All leads of a welding positioner enter through one panel low on the column's back. Design that panel.

- The column's back is 12 mm plate with an opening 520 × 160 mm. From the opening's centre, another cover begins 163 mm above and the column's foot 140 mm below.
- Six sockets, fitted from outside, each with an M25×1.5 neck and an inside nut 30 mm across flats: one for welding current (44 mm flange), two for motor power (38 mm), three for signals (33 mm). Plugs are turned by hand.
- Inside: a circuit board, 110 × 60 mm, on four standoffs 100 × 50 mm apart; a battery box, 98 × 40 mm over its lugs, on two M3 screws 86 mm apart; an M6 earth stud.
- It must come off with everything on it, for work on a bench.
- Spatter and dust outside. 40 a year.

The panel is a cover that carries parts, so I make it from 3 mm DC01 sheet: thin enough for the sockets' necks, stiff enough to push plugs against. It is 580 × 220 mm and laps the opening by 30 mm all round. Eight M6 screws hold it, one at each corner and one in the middle of each side, since plugging in pushes and pulls along the whole length.

The sockets sit in one row, 35 mm below the centre, so their cables hang down without crossing anything. They are 60 mm apart, and 65 mm beside the large welding socket, which leaves at least 24 mm between flanges for fingers. Their holes are 25.4 mm, laser-cut.

The upper half is free for the board at the right, the battery box in the middle and the earth stud at the left, all clear of the socket nuts. Standoffs and stud are pressed in, so nothing of them stands out on the outside. Their holes need a close size and are drilled.

The part in build123d (millimetres):

```python
"""Connector plate. z = 0 is the outside."""

from types import SimpleNamespace as Sizes
from build123d import *

def grid_points(xs, ys):
    return [(x, y) for x in xs for y in ys]


def corner_points(width, height):
    return grid_points((-width / 2, width / 2), (-height / 2, height / 2))


def rim_points(width, height):
    return [p for p in grid_points((-width / 2, 0, width / 2), (-height / 2, 0, height / 2)) if p != (0, 0)]


def shifted(points, by):
    return [(x + by[0], y + by[1]) for x, y in points]


CLEARANCE = {3: 3.2, 4: 4.5, 6: 6.6, 8: 9.0, 10: 11.0, 12: 13.5, 16: 17.5, 20: 22.0}
SHEET = 3
PANEL = Sizes(size=(580, 220), r=15, screws=rim_points(552, 192), opening=(520, 160), at=(0, 140))
SOCKETS = {"return": (-215, -35), "table power": (-150, -35), "table encoder": (-90, -35), "tilt power": (-30, -35), "tilt encoder": (30, -35), "signal": (90, -35)}
SOCKET_D = 25
EARTH_STUD = (-180, 40)
BOARD_AT = (185, 30)
BOARD_HOLES = corner_points(100, 50)
STANDOFF_D = 4.2
BATTERY_AT = (-30, 35)
BATTERY_SCREWS = [(-43, 0), (43, 0)]


def holes(points, diameter):
    """Through holes along z; a tapped one is drawn at its major diameter."""
    with Locations(*points):
        Hole(diameter / 2)


def hatch_cover(hatch):
    with BuildPart() as cover:
        with BuildSketch():
            RectangleRounded(*hatch.size, hatch.r)
        extrude(amount=SHEET)
        holes(hatch.screws, CLEARANCE[6])
    return cover.part


with BuildPart() as plate:
    add(hatch_cover(PANEL))
    holes(list(SOCKETS.values()), SOCKET_D + 0.4)
    holes(shifted(BOARD_HOLES, BOARD_AT), STANDOFF_D)
    holes(shifted(BATTERY_SCREWS, BATTERY_AT), 3)
    holes([EARTH_STUD], 6)

result = plate.part
```
